A robot's head is a hollow foam ball round a central plate, which carries the ball, a tablet stand, a camera and two side mounts. Datum: neck axis; x left, y rearward, mm.

- Four neck posts below, 20 square, M5: (±120, 0), (0, ±70).
- Four hangers below for the foam, M4: (±118, ±37).
- Four tablet-stand posts above, M4: (±45, ±45).
- Side mounts above, M4 screws from the top: (±135, ±16).
- Camera foot above, M4 screws from the top: (±12, -128); the camera's middle is at y -176.5.
- Nobody can reach under the plate once the foam is on.
- Room within the foam: x ±150 where y is within ±50; x ±100 where y is within ±100; x ±50 forward to y -150.
- Load: a 4 kg head, and 20 N by hand at the camera.
- Snow.
- One a year.

The room is a cross, so the plate is one too: a bar of 292 x 94 mm, a middle of 120 x 120, and a stem 60 mm wide that reaches forward to y -146 for the camera. That keeps at least 3 mm from the foam.

The stem is the part that bends. A hand pushing 20 N at the camera acts 106.5 mm from the front neck post. At the post's screw hole 54.5 mm of width is left, so in 3.04 mm sheet the stress is 2,130 / (54.5 x 3.04² / 6) = 25 MPa. 6061-T6 carries that easily, and the camera sinks only about a millimetre.

Mounts and camera foot are screwed on from above after the foam is in place, when no spanner gets below. Their six holes therefore take clinch nuts, and these holes are drilled to 5.4 mm, +0.08 and -0: the nuts slip in, and a press then makes the sheet flow into their grooves. All else is laser-cut, including three windows of 48 x 56 mm. It is left bare, as 6061 stands wet snow well.

The model, in CadQuery:

```python
"""Head plate."""

import cadquery as cq

SHEET = 3.04
CLEAR = {3: 3.4, 4: 4.5, 5: 5.5, 6: 6.6, 8: 9}
CLINCH = {4: (5.4, 7.9), 5: (6.4, 8.7)}  # self-clinching nuts: hole, body
CUBE = 50
NECK_POSTS = [(120, 0), (-120, 0), (0, -70), (0, 70)]
HEAD_BAR, HEAD_STEM, HEAD_MIDDLE = (292, 94), (60, 146, 88), 120  # head plate
HANGERS = (236, 74)
STAND_POSTS = 2 * CUBE - 10  # spacing of the tablet-stand posts, both ways
CAMERA_Y = -162
FOOT_SCREWS = (24, 34)
SIDE_X = 147
SIDE_SCREWS = (-12, 32)


def grid(x, y):
    return [(s * x / 2, t * y / 2) for s in (1, -1) for t in (1, -1)]


SIDE_FIXINGS = [(s * (SIDE_X + SIDE_SCREWS[0]), t * SIDE_SCREWS[1] / 2) for s in (1, -1) for t in (1, -1)]
FOOT_FIXINGS = [(s * FOOT_SCREWS[0] / 2, CAMERA_Y + FOOT_SCREWS[1]) for s in (1, -1)]

middle = cq.Workplane("XY").rect(HEAD_MIDDLE, HEAD_MIDDLE).extrude(SHEET)
stem = (
    cq.Workplane("XY")
    .center(0, (HEAD_STEM[2] - HEAD_STEM[1]) / 2)
    .rect(HEAD_STEM[0], HEAD_STEM[1] + HEAD_STEM[2])
    .extrude(SHEET)
)
windows = (
    cq.Workplane("XY")
    .pushPoints([(x, 0) for x in (-77, 0, 77)])
    .rect(48, 56)
    .extrude(SHEET)
    .edges("|Z")
    .fillet(10)
)

plate = (
    cq.Workplane("XY")
    .rect(*HEAD_BAR)
    .extrude(SHEET)
    .union(middle)
    .union(stem)
    .edges("|Z")
    .fillet(6)
    .cut(windows)
    .faces(">Z")
    .workplane(origin=(0, 0, 0))
    .pushPoints(NECK_POSTS)
    .hole(CLEAR[5])
    .pushPoints(grid(*HANGERS) + grid(STAND_POSTS, STAND_POSTS))
    .hole(CLEAR[4])
    .pushPoints(SIDE_FIXINGS + FOOT_FIXINGS)
    .hole(CLINCH[4][0])
)

result = plate
```
